Everything in a 530 mm square gripper hangs from its lid. From the centre of the top face, an air cylinder stands on it with a 34.96 mm pilot, 2 mm long, and M8 bolts on a 60 mm square. Four mounting pads sit 135 mm out on the centre lines, with 26.7 mm pilots that need 0.3 mm of play and four M4 screws each, on 35 mm circles at 0, 90, 180 and 270° to the centre lines. From the pads, 16 mm guide rods hang through the lid, and 22 mm bush holders ride up them to 0.6 mm below its top face. Below are walls 10 mm thick, with M4 threads 5 mm from the edge at 0, ±78, ±156 and ±243 mm, and 4 mm dowels standing 3.5 mm up at ±195 mm. Four supports with M4 threads stand at (±124, ±124) mm. The cylinder pulls down with 835 N, held at the pads. The plate hung from it runs as close as 0.9 mm to the face below, so sag matters. The guide rods and their bush holders aside, nothing may reach over 10 mm below the top; corners are clipped by 8 mm. Yearly need: 150.

Sag sets the thickness. Treated as a round plate resting on the pads' 135 mm radius, 8 mm of aluminium sags about 0.23 mm under 835 N. At 5 mm it would be (8/5)³ = 4.1 times as much, 0.94 mm, and use up the whole gap below. Eight millimetres also gives the M8 bolts one diameter of thread.

The lid is routed from 6061-T6 plate, its round seats are bored, and it is anodised black. The rim is cut back to 7 mm, which leaves a 1 mm spigot, 509.6 mm square, between the walls.

The pads' bores are 27 mm, which gives their pilots the 0.3 mm of play. Wall and support screws sit in counterbores 4.2 mm deep, so that their 4 mm heads lie below the surface; 2.8 mm remains under them at the rim. Sockets of 4.1 mm take the walls' dowels.

The model, in build123d:

```python
"""Lid. The spigot's underside is on z = 0, the top face on z = 8."""

import math
from build123d import *

LEAD_IN = 0.5  # chamfer on bores, pilots and edges
CLEARANCE = {4: 4.5, 8: 9}
SCREW = 4
SCREW_SINK_D, SCREW_SINK = 7.5, 4.2  # counterbore for an M4 cap head
SIDE = 530
CORNER_CLIP = 8
LID_T = 8
LID_SPIGOT = 1  # stands down between the walls
LID_SPIGOT_PLAY, LID_SPIGOT_R = 0.4, 3
WALL_T = 10
INSIDE = SIDE - 2 * WALL_T
EDGE_SCREW_PITCH, EDGE_SCREW_END = 78, 243
EDGE_SCREW_X = [-EDGE_SCREW_END, *(k * EDGE_SCREW_PITCH for k in range(-2, 3)), EDGE_SCREW_END]
DOWEL_X = (-2.5 * EDGE_SCREW_PITCH, 2.5 * EDGE_SCREW_PITCH)
DOWEL_SOCKET_D, DOWEL_SOCKET = 4.1, 4.5  # in the lid's rim
POST_SQUARE = 248
BOSS_OUT = 135
BOSS_CIRCLE = 35
BOSS_PILOT_D = 27
CYL_BOLT = 8
CYL_BOLT_SQUARE = 60
CYL_PILOT_D = 35
UP = (Align.CENTER, Align.CENTER, Align.MIN)


def ring_of(radius, count, start=0, about=(0, 0)):
    """Points evenly spaced on a circle."""
    turns = [math.radians(start + 360 * k / count) for k in range(count)]
    return [(about[0] + radius * math.cos(t), about[1] + radius * math.sin(t)) for t in turns]


def square_of(side):
    """The corners of a square about the origin."""
    return [(x * side / 2, y * side / 2) for x, y in ((1, 1), (-1, 1), (-1, -1), (1, -1))]


def at_height(points, z):
    return [(x, y, z) for x, y in points]


def round_the_box(places, inset):
    """Points at those places along the front, right, rear and left edge, and that far in from it."""
    return [tuple((side * Pos(x, inset - SIDE / 2)).position)[:2] for side in SIDES for x in places]


SIDES = [Rot(0, 0, 90 * k) for k in range(4)]  # front, right, rear, left
EDGE_SCREW_XY = round_the_box(EDGE_SCREW_X, WALL_T / 2)
DOWEL_XY = round_the_box(DOWEL_X, WALL_T / 2)
POST_SCREW_XY = square_of(POST_SQUARE)
BOSS_XY = ring_of(BOSS_OUT, 4)  # right, rear, left, front
BOSS_SCREW_XY = [p for boss in BOSS_XY for p in ring_of(BOSS_CIRCLE / 2, 4, 0, boss)]
CYL_BOLT_XY = square_of(CYL_BOLT_SQUARE)


def circles(part, diameter, z):
    """The round edges of that diameter at that height."""
    return [e for e in part.edges().filter_by(GeomType.CIRCLE) if abs(e.radius - diameter / 2) < 1e-3 and abs(e.arc_center.Z - z) < 1e-3]


with BuildPart() as lid:
    with BuildSketch(Plane.XY.offset(LID_SPIGOT)) as outline:
        Rectangle(SIDE, SIDE)
        chamfer(outline.vertices(), CORNER_CLIP)
    extrude(amount=LID_T - LID_SPIGOT)
    chamfer(lid.faces().sort_by(Axis.Z)[-1].edges(), LEAD_IN)
    with BuildSketch():
        RectangleRounded(INSIDE - LID_SPIGOT_PLAY, INSIDE - LID_SPIGOT_PLAY, LID_SPIGOT_R)
    extrude(amount=LID_SPIGOT)
    chamfer(lid.faces().sort_by(Axis.Z)[0].edges(), LEAD_IN)
    with Locations((0, 0, LID_T)):
        Hole(CYL_PILOT_D / 2)
    with Locations(*at_height(BOSS_XY, LID_T)):
        Hole(BOSS_PILOT_D / 2)
    chamfer(circles(lid, CYL_PILOT_D, LID_T) + circles(lid, BOSS_PILOT_D, LID_T), LEAD_IN)
    with Locations(*at_height(EDGE_SCREW_XY + POST_SCREW_XY, LID_T)):
        CounterBoreHole(CLEARANCE[SCREW] / 2, SCREW_SINK_D / 2, SCREW_SINK)
    with Locations(*at_height(BOSS_SCREW_XY, LID_T)):
        Hole(SCREW / 2)
    with Locations(*at_height(CYL_BOLT_XY, LID_T)):
        Hole(CYL_BOLT / 2)
    with Locations(*at_height(DOWEL_XY, LID_SPIGOT)):
        Cylinder(DOWEL_SOCKET_D / 2, DOWEL_SOCKET, align=UP, mode=Mode.SUBTRACT)

result = lid.part
```
